The second grid of an ion source draws a beamlet from each hole of the first, the screen grid. It stands at -180 V, the screen at up to 1,200 V.

- Screen grid: 0.5 mm thick, dished toward the plasma to a 700 mm radius within 232 mm, flat outside that. Its 1.5 mm holes lie in a hexagonal pattern of 1.9 mm pitch, 220 mm across.
- Cold gap 0.9 mm everywhere; heat must not close it. At full power the screen nears 550 °C and this grid 400 °C.
- The dish aims the outermost beamlets 9° inward; take out about half.
- The flat rim lies on a steel ring of 262 mm bore at up to 350 °C, located by four 3 mm dowels at radius 137 mm, from 22.5°.
- At radius 145 mm, sixteen 6 mm balls press it on, from -7.5°. Sixteen more from 7.5° and eight live M4 screws from 0° pass through untouched.
- Two 3 mm jig pins: radius 152 mm, at 101.25° and 281.25°.
- Oxygen; 40 a year.

A flat sheet can buckle either way when hot, so this grid takes the screen's dish, 9.7 mm deep. Both then move toward the plasma, the hotter screen further, and the gap opens.

The sheet is 0.5 mm molybdenum: it stands 400 °C and grows little, and oxygen would burn graphite. It is spun hot, relieved, then drilled, because holes made first would move.

- **Beam holes:** 1.0 mm, about 12,100 of them; every fourth in every fourth row is drawn. They open 25% of the area and hold back more gas than the screen's.
- **Pitch:** 1.894 mm. At the edge this follows the dish and adds 0.12 mm of inward offset, which I estimate halves the convergence; to be tested.
- **Dowel slots:** radial, 3.04 mm wide, with 1 mm of travel each way. Steel outgrows molybdenum there by 0.77 - 0.26 = 0.5 mm.
- **Ball seats:** radial slots 2.5 mm wide.
- **Clear holes:** 8 mm round the other balls, and 10 mm round the screws for a 3 mm gap.

The model, in CadQuery:

```python
"""Accelerator grid."""

from math import hypot, sqrt
import cadquery as cq

STATIONS = 8  # live screws that pass through the grid
BETWEEN = 180 / STATIONS
GRID_D, GRID_T, GRID_GAP, BEAM_D = 312, 0.5, 0.9, 220
DISH_D, DISH_R = 232, 700  # toward the plasma, so that heat opens the gap, by 0.5 at full power
ACCEL_HOLE_D = 1
SCREEN_PITCH = 1.9
STEER = 0.12  # the outermost accelerator holes lie so far inside the dish's radius, which halves the beam's convergence
ACCEL_PITCH = SCREEN_PITCH * (1 - (GRID_T + GRID_GAP) / DISH_R - 2 * STEER / BEAM_D)
DRAWN_EVERY = 4  # all beam holes are drilled; every fourth of every fourth row is drawn
STACK_R, STACK_CLEAR_D = 145, 10  # circle of the balls and stack screws
JIG_R, JIG_D = 152, 3  # pins of the stacking jig
BALL_PASS_D = 8
PRESS_SLOT_W, SLOT_TRAVEL = 2.5, 2  # radial seats let the rims grow
DOWELS = 4
DOWEL_R = 137
DOWEL_SLOT_W = 3.04


def circle(radius, count, start=0):
    """Radius, start angle, angle and count of a polar array."""
    return radius, start, 360, count


STACK_SCREWS = circle(STACK_R, STATIONS)
SCREEN_BALLS = circle(STACK_R, 2 * STATIONS, BETWEEN / 3)
ACCEL_BALLS = circle(STACK_R, 2 * STATIONS, -BETWEEN / 3)
GRID_DOWELS = circle(DOWEL_R, DOWELS, BETWEEN)
JIG_PINS = circle(JIG_R, 2, 90 + BETWEEN / 2)


def beam_holes(pitch, every=1):
    count = int(BEAM_D / SCREEN_PITCH / every)
    steps = [every * i for i in range(-count, count + 1)]
    lattice = [(i + j / 2, j * sqrt(3) / 2) for j in steps for i in steps]
    return [(u * pitch, v * pitch) for u, v in lattice if hypot(u, v) * SCREEN_PITCH <= BEAM_D / 2]


def dish_z(radius):
    return sqrt(DISH_R**2 - (DISH_D / 2) ** 2) - sqrt(DISH_R**2 - radius**2)


ACCEL_GRID = (ACCEL_HOLE_D, ACCEL_PITCH, SCREEN_BALLS, [(PRESS_SLOT_W, ACCEL_BALLS), (DOWEL_SLOT_W, GRID_DOWELS)])


def grid(hole_d, pitch, passing, seats):
    """Its own balls press it on its support and the other grid's pass through, so that no ball touches both grids."""
    sheet = (
        cq.Workplane("XZ")
        .moveTo(0, dish_z(0))
        .threePointArc((DISH_D / 4, dish_z(DISH_D / 4)), (DISH_D / 2, 0))
        .lineTo(GRID_D / 2, 0)
        .lineTo(GRID_D / 2, GRID_T)
        .lineTo(DISH_D / 2, GRID_T)
        .threePointArc((DISH_D / 4, GRID_T + dish_z(DISH_D / 4)), (0, GRID_T + dish_z(0)))
        .close()
        .revolve(360, (0, 0, 0), (0, 1, 0))
    )
    for diameter, places in ((STACK_CLEAR_D, STACK_SCREWS), (BALL_PASS_D, passing), (JIG_D, JIG_PINS)):
        sheet = sheet.cut(cq.Workplane("XY").polarArray(*places).circle(diameter / 2).extrude(GRID_T))
    for width, places in seats:
        sheet = sheet.cut(cq.Workplane("XY").polarArray(*places).slot2D(SLOT_TRAVEL + width, width).extrude(GRID_T))
    holes = (
        cq.Workplane("XY")
        .pushPoints(beam_holes(pitch, DRAWN_EVERY))
        .circle(hole_d / 2)
        .extrude(-(GRID_T - dish_z(0)))
    )
    return sheet.cut(holes)


result = grid(*ACCEL_GRID)
```
